A 2 mm PVC-jacketed cable leaves a headset's housing through a round opening, 3.1 mm across, in a wall 2.2 mm thick. The housing is split through the opening's centre, so whatever goes there can be laid in from the side. Behind the wall, a space 5 mm across and 1.5 mm deep is free. This piece must hold the cable against a pull of 20 N, keep the strain off the solder joints inside and ease the cable's bend at the exit. 50,000 are made each year, for indoor use near sweaty skin.

The pull has to pass from the jacket to the wall. TPU moulded straight onto the cable bonds to the PVC over 9.2 mm of length: 20 N / 58 mm² = 0.35 MPa. A flange, 4.6 mm across and 1.2 mm thick, bears on the wall's inner face, with 20 N / 12.4 mm² = 1.6 MPa of shear at its root. The bond must be proved on samples.

Between flange and outer shoulder, a 3.3 mm waist fills the 2.2 mm wall. It is 0.2 mm larger than the opening, so the closed housing squeezes it and it cannot rattle. Outside, the sleeve tapers from 3.6 to 3.3 mm over 5.8 mm. That is short and eases the bend only a little. The mould parts along the cable's axis, so the waist is no undercut.

The model, in CadQuery:

```python
"""Cable relief. Moulded over the cable, along y, and fused to its jacket; the shells hold it by its waist and flange."""

import cadquery as cq

OUTLET_WALL = 2.2
RELIEF_D, RELIEF_TIP_D, RELIEF_L = 3.6, 3.3, 8
FLANGE_D = 4.6
FLANGE_T = 1.2
WAIST_D = 3.3
CABLE_D = 2


def revolved(*points):
    """A round body about z, from the diameter and z of each corner."""
    return (
        cq.Workplane("XZ")
        .polyline([(d / 2, z) for d, z in points])
        .close()
        .revolve(360, (0, 0, 0), (0, 1, 0))
    )


relief = revolved(
    (CABLE_D, -FLANGE_T), (FLANGE_D, -FLANGE_T), (FLANGE_D, 0), (WAIST_D, 0), (WAIST_D, OUTLET_WALL),
    (RELIEF_D, OUTLET_WALL), (RELIEF_TIP_D, RELIEF_L), (CABLE_D, RELIEF_L),
).rotate((0, 0, 0), (1, 0, 0), -90)

result = relief
```
